- Joins a table's pillar to its tilting top, and stops the top flat and upright.
- Datum: pillar axis at the top's resting plane; z down, front toward the catch.
- Pillar: 67 mm shoulder at z = 44; above it a 44 mm square tenon, corners turned to 54 mm, flush at z = 0.
- Two wedges, driven from above at the tenon's left and right: 30 mm wide, 5.5 mm thick at the head, tapering 4 degrees, 29 mm long.
- Two bearers under the top, inner faces 203 mm apart, with blind holes 16 mm across and 16 mm deep. Their axis is 81 mm behind the datum, at z = 12. The top's underside passes 12.2 mm from it and must turn stiffly.
- Brass keeper, 32 × 16.5 × 3 mm, flush in the front face, 93 mm forward, upper edge at z = 0; two 2.5 × 16 mm screws, 24 mm apart, at z = 8.25. A bolt enters its 16 × 9.5 mm slot, upper edge at z = 5, by 5 mm.
- Loads: 130 N per bearer, 40 N up at the keeper.
- 120 a year.

The bearers' holes need pins, and I cut them from the block itself. It is mahogany, routed in several set-ups, with the grain along the pins. Each pin enters 15.5 mm; 130 N acting 9.25 mm out gives 3 MPa. They are 0.03 mm over the hole, to be fitted by hand.

The body is 200 mm wide, 1.5 mm clear of each bearer, and 186 mm deep. Its rear face, 12 mm behind the axis, stops the raised top. The upper rear edge has a 14 mm radius, because a square corner would reach 17 mm from the axis and foul the top.

The through mortise has 0.1 mm a side for glue, corners that a router can leave, and a 1.5 mm chamfer below to start the tenon. The wedges press on end grain, and their housings are 35 mm deep, so the wedges can tighten before they bottom. Behind the keeper a pocket reaches 7 mm in, 2 mm past the bolt.

CAD program (CadQuery, mm):

```python
"""Block. The origin is the middle of its upper face; here z points up, against the brief's z, and the front faces -y. The grain runs along the pins."""

from math import radians, tan
import cadquery as cq

GLUE = 0.1  # glue line of a joint
PILOT = 0.7  # pilot hole over screw diameter
BLOCK_W, BLOCK_D, BLOCK_T = 200, 186, 44
BLOCK_ROUND = 14  # the edge that the top swings over
BLOCK_EASE = 1
PIVOT_IN = 12  # axis from the block's upper and rear faces
PIVOT_HOLE_D, PIVOT_HOLE_DEPTH = 16, 16
PIN_TIGHT, PIN_END_PLAY = 0.03, 0.5  # each pin is fitted to its own bearer and waxed, so the top turns stiffly, about 1 N m
PIVOT_Y = BLOCK_D / 2 - PIVOT_IN
BEARER_GAP = 203
TENON = 44
MORTISE_D, MORTISE_CORNER = 54.8, 5.2  # the router leaves round corners
MORTISE_LEAD = 1.5  # chamfer at its lower mouth
WEDGE_W, WEDGE_HEAD, WEDGE_ROUND, WEDGE_ANGLE, HOUSING_L = 30, 5.5, 3, 4, 35
KEEPER_W, KEEPER_CORNER = 32, 1.6
KEEPER_H, KEEPER_BAR = 16.5, 5
KEEPER_T = 3
KEEPER_SLOT = (16, 9.5, 1)  # width, height, corner radius
KEEPER_SLOT_Y = KEEPER_H / 2 - KEEPER_BAR - KEEPER_SLOT[1] / 2
KEEPER_SCREW_X = 12
KEEPER_SCREW_D = 2.5
BOLT_POCKET_DEPTH, KEEPER_PILOT_DEPTH = 7, 17
PIN_D = PIVOT_HOLE_D + PIN_TIGHT
PIN_END = BEARER_GAP / 2 + PIVOT_HOLE_DEPTH - PIN_END_PLAY
WEDGE_SLOPE = tan(radians(WEDGE_ANGLE))


def rounded_rect(width, height, radius):
    return cq.Sketch().rect(width, height).vertices().fillet(radius).reset()


def mortise():
    """The side grain takes the glue; the wedges press against the end grain."""
    return (
        cq.Workplane("XY")
        .rect(TENON + 2 * GLUE, TENON + 2 * GLUE)
        .extrude(-BLOCK_T)
        .intersect(cq.Workplane("XY").circle(MORTISE_D / 2).extrude(-BLOCK_T))
        .edges("|Z")
        .fillet(MORTISE_CORNER)
    )


def wedge_room(length, width):
    """From the block's upper face down, between the tenon's cheek, x = 0, and a flank that leans toward it."""
    profile = rounded_rect(2 * WEDGE_HEAD, width, WEDGE_ROUND).faces().val()
    room = cq.Solid.extrudeLinear(profile, cq.Vector(-WEDGE_SLOPE * length, 0, -length))
    half = cq.Workplane("XY").box(length, 2 * width, 3 * length, centered=(False, True, True))
    return cq.Workplane(obj=room).intersect(half)


block = (
    cq.Workplane("XY", origin=(0, 0, -BLOCK_T))
    .box(BLOCK_W, BLOCK_D, BLOCK_T, centered=(True, True, False))
    .edges(">Z and >Y")
    .fillet(BLOCK_ROUND)
    .faces("<Y")
    .edges()
    .chamfer(BLOCK_EASE)
)

pins = (
    cq.Workplane("YZ", origin=(0, PIVOT_Y, -PIVOT_IN))
    .circle(PIN_D / 2)
    .extrude(PIN_END, both=True)
    .faces("<X or >X")
    .edges()
    .chamfer(BLOCK_EASE)
)
block = block.union(pins)

block = (
    block.cut(mortise())
    .faces("<Z")
    .edges(cq.selectors.BoxSelector((-TENON, -TENON, -BLOCK_T - 1), (TENON, TENON, -BLOCK_T + 1)))
    .chamfer(MORTISE_LEAD)
)

room = wedge_room(HOUSING_L, WEDGE_W + 2 * GLUE).translate((TENON / 2, 0, 0))
block = block.cut(room).cut(room.rotate((0, 0, 0), (0, 0, 1), 180))

front = cq.Workplane("XZ", origin=(0, -BLOCK_D / 2, -KEEPER_H / 2))
keeper = (
    front.center(0, KEEPER_H / 2)
    .placeSketch(rounded_rect(KEEPER_W + 2 * GLUE, 2 * (KEEPER_H + GLUE), KEEPER_CORNER))
    .extrude(-KEEPER_T)
)
front = cq.Workplane("XZ", origin=(0, -BLOCK_D / 2, -KEEPER_H / 2))
bolt_pocket = (
    front.center(0, KEEPER_SLOT_Y)
    .placeSketch(rounded_rect(*KEEPER_SLOT[:2], KEEPER_CORNER))
    .extrude(-BOLT_POCKET_DEPTH)
)
front = cq.Workplane("XZ", origin=(0, -BLOCK_D / 2, -KEEPER_H / 2))
pilots = (
    front.pushPoints([(-KEEPER_SCREW_X, 0), (KEEPER_SCREW_X, 0)])
    .circle(PILOT * KEEPER_SCREW_D / 2)
    .extrude(-KEEPER_PILOT_DEPTH)
)

result = block.cut(keeper).cut(bolt_pocket).cut(pilots)
```
